The rod carries the push of a 12 mm air cylinder, 113 N at most, to a screwed-on tool, over a 50 mm stroke. With the rod in, and measured back from the body's front face, it passes a guide with a 6.0 mm bore from 2.2 to 8.0 mm, whose rubber lip seal sits from 4.2 to 6.4 mm and is pushed on over the rod's front end. The piston's front face is at 58.6 mm; the piston has a 4.0 mm hole 3.4 mm long, opening behind to a pocket of 5.8 x 0.9 mm, and must be fixed airtight for life. Tools have an M3 stud that enters 5 mm, and a spanner must hold the rod while they are tightened. End stops put up to 480 N through the piston joint. Make 5,000 a year, for dry air.

Dry air brings no oil to keep rust off the exposed end, so the rod is stainless 304 bar, turned and then ground to 5.98 mm. The rod stands 3.5 mm out of the body, just enough for spanner flats 5 mm across. These run out in 30 degree ramps that end 0.85 mm inside the front face, so no flat enters the guide. The ramps and a 20 degree cone on the front end lift the lip seal without cutting it.

The M3 thread is 6 mm deep in a 7.5 mm hole, which leaves a 1 mm wall at the flats.

At the back a 4.03 mm spigot is pressed into the piston's hole, and the 0.03 mm of interference makes it airtight. Its end is staked to a head of 5.4 x 0.8 mm that fits the pocket. The head shears over π x 4.03 x 0.8 = 10 mm², so 480 N gives 48 MPa.

The part in CadQuery (millimetres):

```python
"""Piston rod: z runs rearward from its front end, which is 3.5 mm ahead of the body's front face with the rod in."""

import math
import cadquery as cq

STROKE = 50
TRAVEL = STROKE + 0.1  # between the unloaded cushions; the air squeezes them 0.1 more, and the stroke stays within +1.0/0
EDGE = 0.2  # broken edges
LEAD_IN = 0.3  # chamfers where pieces go together
SEAL_RAMP_ANGLE = 20  # turned ramps that a seal passes, from the axis
MILLED_RAMP_ANGLE = 30  # milled ones
BODY_L = STROKE + 17
RING_LIP = 1
RING_GROOVE_W = 1.2  # 1.1 H13, near its top for the anodising
COVER_T = 2.8
SWAGE_DEPTH = 0.4
COVER_SEAT_DEPTH = COVER_T + 2 * SWAGE_DEPTH
COVER_Z = BODY_L - COVER_SEAT_DEPTH
CUSHION_T = 1.4
STUB_L = 0.9
ROD_D = 6
ROD_FIT = 0.02  # within f8
ROD_OUT = 3.5
ROD_FLATS = 5
ROD_FLATS_L = 3.5  # then a ramp, which the rod seal climbs
ROD_THREAD = 3  # M3 x 0.5
ROD_PITCH = 0.5
ROD_THREAD_L = 6
ROD_CORE = ROD_THREAD - ROD_PITCH
ROD_CORE_DEPTH = 7.5
SPIGOT_D = 4
SPIGOT_PRESS = 0.03  # makes the piston airtight on the rod
RIVET_D = 5.4  # the spigot's end, staked; bears 2.8 kN
RIVET_H = 0.8
DRILL_POINT = 118
GUIDE_Z = RING_LIP + RING_GROOVE_W
GUIDE_L = 4.9  # to the back of its cushion; the bearing runs on through the stub
PISTON_Z = GUIDE_Z + GUIDE_L + CUSHION_T + TRAVEL
PISTON_HEAD_L = COVER_Z - CUSHION_T - PISTON_Z
PISTON_L = PISTON_HEAD_L + STUB_L
PISTON_CBORE_DEPTH = 0.9
ROD_L = ROD_OUT + PISTON_Z
SPIGOT_L = PISTON_L - PISTON_CBORE_DEPTH


def point_length(d):
    """How far a drill's point runs ahead of its full diameter."""
    return d / 2 / math.tan(math.radians(DRILL_POINT / 2))


def ramp_length(depth, angle=SEAL_RAMP_ANGLE):
    return depth / math.tan(math.radians(angle))


staked = True

rod_d, spigot_d = ROD_D - ROD_FIT, SPIGOT_D + SPIGOT_PRESS
flat = ROD_FLATS / 2

rod = (
    cq.Workplane("XZ")
    .polyline([(0, 0), (rod_d / 2 - LEAD_IN, 0), (rod_d / 2, ramp_length(LEAD_IN)), (rod_d / 2, ROD_L), (0, ROD_L)])
    .close()
    .revolve(360, (0, 0), (0, 1))
    .faces(">Z").workplane()
    .circle(spigot_d / 2).extrude(SPIGOT_L)
)
rod_end = rod.faces(">Z").workplane()
if staked:
    rod = rod_end.circle(RIVET_D / 2).extrude(RIVET_H)
else:
    rod = rod_end.circle(spigot_d / 2).extrude(RIVET_H * (RIVET_D / spigot_d) ** 2)
    rod = rod.faces(">Z").edges().chamfer(LEAD_IN)

flat_cut = (
    cq.Workplane("YZ")
    .polyline([
        (flat, 0),
        (ROD_D, 0),
        (ROD_D, ROD_FLATS_L + ramp_length(ROD_D - flat, MILLED_RAMP_ANGLE)),
        (flat, ROD_FLATS_L),
    ])
    .close()
    .extrude(ROD_D, both=True)
)
rod = rod.cut(flat_cut).cut(flat_cut.mirror("XZ"))

rod = rod.faces("<Z").workplane().cskHole(ROD_THREAD, ROD_THREAD + 2 * EDGE, 90, ROD_THREAD_L)
core = (
    cq.Workplane("XZ")
    .polyline([
        (0, 0),
        (ROD_CORE / 2, 0),
        (ROD_CORE / 2, ROD_CORE_DEPTH),
        (0, ROD_CORE_DEPTH + point_length(ROD_CORE)),
    ])
    .close()
    .revolve(360, (0, 0), (0, 1))
)

result = rod.cut(core)
```
